The user of a gripper sets its mode with a fingertip, through the housing wall. This part passes the movement to a small slide switch inside.

Depths count inward from the wall's outer face; the slot's middle is the centre.

- Wall: 1.2 mm thick, with a slot 5.9 x 3.4 mm, long in the direction of travel, its corners rounded to 0.8 mm radius.
- Switch lever: 1.5 mm square, from depth 4.7 out to 2.7. It moves 1 mm either way.
- Two fixed 1.5 mm pins stand across the travel, 4.3 mm either side of the centre, their near faces at depth 2.4. They may take the finger's push, which the switch must not.
- A 1 mm wire must not get in at any position.
- At most 5 mm may stand out.
- 1,500 a year, dark, indoors.

One small ABS moulding does three jobs: handle, shutter and fork.

The handle is 3.6 x 3 mm and stands 4 mm proud, enough for a fingertip. It has half a degree of draft. In the 5.9 mm slot, with its rounded corners, it can move about 1.1 mm either way, so the slot's ends stop the hand before it can force the lever against the switch's own stop.

Behind the wall lies a shutter 11.6 x 4.2 x 1 mm. At full travel it still overlaps the slot's end by 1.7 mm, so no wire gets past. Its back runs 0.1 mm in front of the two pins, which take a push before the lever does.

The fork's prongs are 1.9 mm apart round the 1.5 mm lever. That 0.4 mm of play absorbs the knob's extra 0.1 mm of travel at each end, and leaves the last 0.1 mm of the lever's throw to the switch's detent. They reach 1.8 mm back, overlap the lever by 1.4 mm and stay clear of both pins.

CAD program (OpenSCAD, mm):

```openscad
// Switch knob. The stem points up from the shutter; the fork below takes the switch's lever.
//
// z = 0 is the shutter's outer face, 1.3 mm inward from the wall's outer face; z points outward, and x runs along the travel.

$fn = 96;

SWITCH_WALL = 1.2;
KNOB_W = 3.6;
KNOB_H = 3;
KNOB_OUT = 4;
KNOB_R = 0.4;
// the knob's flange closes its slot from inside
SHUTTER_W = 11.6;
SHUTTER_H = 4.2;
SHUTTER_T = 1;
SHUTTER_GAP = 0.1;
KNOB_STEM = SHUTTER_GAP + SWITCH_WALL + KNOB_OUT;
FORK_GAP = 1.9;
FORK_T = 1.2;
FORK_L = 1.8;
DRAFT = 1;
eps = 0.01;

// Rounded block on z = 0; each side leans inward by taper degrees.
module rounded_block(w, h, t, r, taper = 0) {
    hull()
        for (x = [-1, 1], y = [-1, 1])
            translate([x * (w / 2 - r), y * (h / 2 - r), 0])
                cylinder(h = t, r1 = r, r2 = r - t * tan(taper));
}

union() {
    translate([0, 0, -SHUTTER_T])
        rounded_block(SHUTTER_W, SHUTTER_H, SHUTTER_T, KNOB_R);

    rounded_block(KNOB_W, KNOB_H, KNOB_STEM, KNOB_R, DRAFT / 2);

    for (side = [-1, 1])
        translate([side * (FORK_GAP + FORK_T) / 2 - FORK_T / 2, -KNOB_H / 2, -SHUTTER_T - FORK_L])
            cube([FORK_T, KNOB_H, FORK_L + eps]);
}
```
